The spindle carries a turning cone magazine and couples it to its gearbox. Heights count upward from the face on which the magazine's plate rests. The plate has a 30 mm bore, four M5 screws at 45° on a 24 mm radius, and a 6 mm dowel at 0° on the same radius.

Two 6005 bearings, 25 mm in bore, occupy z -28 to -16 and z -64 to -52. A fixed cover with a 41 mm bore ends at z -13. From below comes a 14 mm gearbox shaft up to z -46, with a 5 mm wide key that ends at z -48. Peak torque is 8 N m, in steps of 22.5°. One is fitted to each of 40 machines a year.

Bearing seats, spigot and bore must share one axis, so this is a turned part. C45 suits the pressed bearings and the key.

A flange, 62 mm across and 10 mm thick, leaves 3 mm over the cover. Its 29.96 mm spigot centres the plate, and the 5.98 mm hole holds the dowel by a press fit. The journal is 25.01 mm, slightly tight in the bearings, and ends against a 31 mm shoulder.

The lower bore is 14.02 mm for 26 mm. Above it the bore opens to 20 mm, so that the keyway tool can run out: the keyway's corners lie 9.63 mm from the axis, 0.37 mm inside the bore's wall. In a 19 mm bore they would lie 0.13 mm outside it, and the tool would cut on into the wall. The key is engaged for 18 mm: 8 N m / 7 mm = 1,140 N on 2 × 18 mm is 32 MPa. The thinnest wall is then 2.5 mm, where torsion gives only 4.4 MPa.

CAD program (FreeCAD, mm):

```python
"""Spindle."""

import math
import FreeCAD as App
import Part
from FreeCAD import Vector

Z = Vector(0, 0, 1)


def ring(radius, count, first=0):
    angles = [math.radians(first + k * 360 / count) for k in range(count)]
    return [(radius * math.cos(a), radius * math.sin(a)) for a in angles]


PLATE_T = 12
COLUMN_TOP = 936
CAP_Z = COLUMN_TOP + PLATE_T
HOUSING_H = 56
CAROUSEL_Z = 1020
SPINDLE_HOLES, SPINDLE_DOWEL, SPINDLE_SPACER = ring(24, 4, 45), (24, 0), 24


def turned(points):
    """A profile (radius, z) revolved about z."""
    corners = [Vector(r, 0, z) for r, z in points]
    profile = Part.Face(Part.makePolygon(corners + corners[:1]))
    return profile.revolve(Vector(0, 0, 0), Z, 360)


def drill(mouths, d, depth):
    return [Part.makeCylinder(d / 2, depth, Vector(x, y, 0), -Z) for x, y in mouths]


SPINDLE_SHOULDER = CAP_Z + HOUSING_H - CAROUSEL_Z
SPINDLE_END, KEYWAY_L = SPINDLE_SHOULDER - 26 - SPINDLE_SPACER, 26

end = SPINDLE_END
part = turned([(7.5, end), (12, end), (12.505, end + 1), (12.505, SPINDLE_SHOULDER), (15.5, SPINDLE_SHOULDER), (15.5, -10), (31, -10), (31, 0), (14.98, 0), (14.98, 5.5),
               (14.5, 6), (10, 6), (10, end + KEYWAY_L), (7.01, end + KEYWAY_L), (7.01, end + 0.5)])
part = part.cut(Part.makeBox(9.3, 5, KEYWAY_L, Vector(0, -2.5, end)))  # keyway DIN 6885 for a 14 shaft
part = part.cut(drill(SPINDLE_HOLES, 5, 10) + drill([SPINDLE_DOWEL], 5.98, 10))

result = part.removeSplitter()
Part.show(result)
```
